Between the two side beams of our walking toy, one gear passes the drive on to both leg axles. This job is the shaft that carries it, dry, at 40 rpm.

The beams' inner faces are 39.4 mm apart. Each is ABS, 4.8 thick, with a 3.2 mm hole. Nothing may stand out beyond the beams.

The gear sits in the middle and is 5.4 mm long, with a hexagon bore of 5.0 across flats, one corner filled by 0.4. Two springy claws on one side reach to 7.7 mm from the middle, and their tips close to 4.1 mm across. A child pushes the gear on from that side and must be able to pull it off again. It brings up to 4 N sideways.

Above the axis there are 3.4 mm free. Yearly need: 200,000.

Acetal runs dry in ABS, so shaft and journals can be one moulding with no metal in it. The shaft is 4 mm thick. With 4 N in the middle of a span of about 43 mm it sees 43 N mm, or 7 MPa.

The gear's seat is a hexagon of 4.9 mm with one corner cut to match. A 6.4 mm collar stops the gear on one side. On the other, a 4.8 mm ring with ramped flanks starts at 7.8, just past the claws. They ride over it going on, and a firm pull brings them back.

The journals are 3.0 mm. A ring beside each one stops 0.3 mm short of the beam, and the tips end 1.4 mm inside the beams' outer faces. With the seat in the middle, the shaft may lie either way round.

It is moulded lying in the parting face, with the seat cored from both sides to keep its wall thin.

The model, in FreeCAD:

```python
"""Idler shaft."""

import FreeCAD as App
import Part
from FreeCAD import Vector
from math import cos, pi, radians, sin, tan

HOLE = 3.2                  # the kit's standard hole
PLAY = 0.2                  # running fits
SLIP = 0.1                  # pegs and tabs that a barb holds
JOURNAL = HOLE - PLAY
LEAD = 0.3                  # lead-in chamfer
DRAFT = 1.0
HALF_WIDTH = 19.7           # from the middle to a beam's inner face
BARB_ANGLE = 55
KEY = 0.4                   # off one corner of the seat's hexagon: the gear goes on in one position only
AXLE_GEAR_WIDTH = 3.6
AXLE_GEAR_HUB = 0.9
CLAW = 5.0
END_PLAY = 0.3
AXLE_D = 4.0
SEAT_AF = 5.0
AXLE_COLLAR_D = 6.4
AXLE_COLLAR = 1.2
AXLE_RING_D, AXLE_RING, SEAT_POCKET = 4.8, 0.6, (1.4, 3.4, 1.2)
IDLER_JOURNAL = 3.4


def turned(*points):
    """A body of revolution about z, from its (radius, z) corners."""
    corners = [Vector(x, 0, z) for x, z in points]
    face = Part.Face(Part.makePolygon(corners + corners[:1]))
    return face.revolve(Vector(0, 0, 0), Vector(0, 0, 1), 360)


def drafted(width, length, y, depth, taper=DRAFT):
    """A block, width along x and length along z, from y inwards to depth, and narrowing as it goes."""
    x, z, inset = width / 2, length / 2, depth * tan(radians(taper))
    return Part.makeWedge(-x + inset, y - depth, -z + inset, -z, -x,
                          x - inset, y, z - inset, z, x)


def hexagon(across_flats, key, z):
    """A hexagon at height z with a corner on +x, of which key is cut off."""
    corner = across_flats / 2 / cos(pi / 6)
    half_cut = key * tan(pi / 3)
    points = [Vector(corner - key, half_cut, z)]
    points += [Vector(corner * cos(i * pi / 3), corner * sin(i * pi / 3), z) for i in range(1, 6)]
    points += [Vector(corner - key, -half_cut, z)]
    return Part.Face(Part.makePolygon(points + points[:1]))


def gear_shaft(journal, end):
    """A shaft between the beams, with a ring at each journal, and a collar, a keyed hexagon and a ramped ring for its gear; z points right from the middle."""
    r, ring, shoulder = AXLE_D / 2, AXLE_RING_D / 2, HALF_WIDTH - END_PLAY
    seat, slope = AXLE_GEAR_WIDTH / 2 + AXLE_GEAR_HUB, (ring - r) / tan(radians(BARB_ANGLE))
    catch = seat + CLAW + SLIP
    half = [(r, shoulder - 2 * AXLE_RING - slope), (ring, shoulder - 2 * AXLE_RING), (ring, shoulder - LEAD / 2), (ring - LEAD / 2, shoulder),
            (journal / 2, shoulder), (journal / 2, end - LEAD), (journal / 2 - LEAD, end), (0, end)]
    shaft = turned(*((x, -z) for x, z in half[::-1]), (r, catch), (ring, catch + slope), (ring, catch + slope + AXLE_RING), (r, catch + slope + 3 * AXLE_RING), *half)
    prism = hexagon(SEAT_AF - SLIP, KEY, -seat).extrude(Vector(0, 0, 2 * seat))
    collar = Part.makeCylinder(AXLE_COLLAR_D / 2, AXLE_COLLAR, Vector(0, 0, -seat - AXLE_COLLAR))
    shaft = shaft.multiFuse([prism, collar]).removeSplitter()
    width, length, depth = SEAT_POCKET
    pocket = drafted(width, length, SEAT_AF / 2, depth)
    # the seat is cored from both sides
    return shaft.cut(pocket).cut(pocket.rotated(Vector(0, 0, 0), Vector(0, 0, 1), 180))


result = gear_shaft(JOURNAL, HALF_WIDTH + IDLER_JOURNAL)
Part.show(result)
```
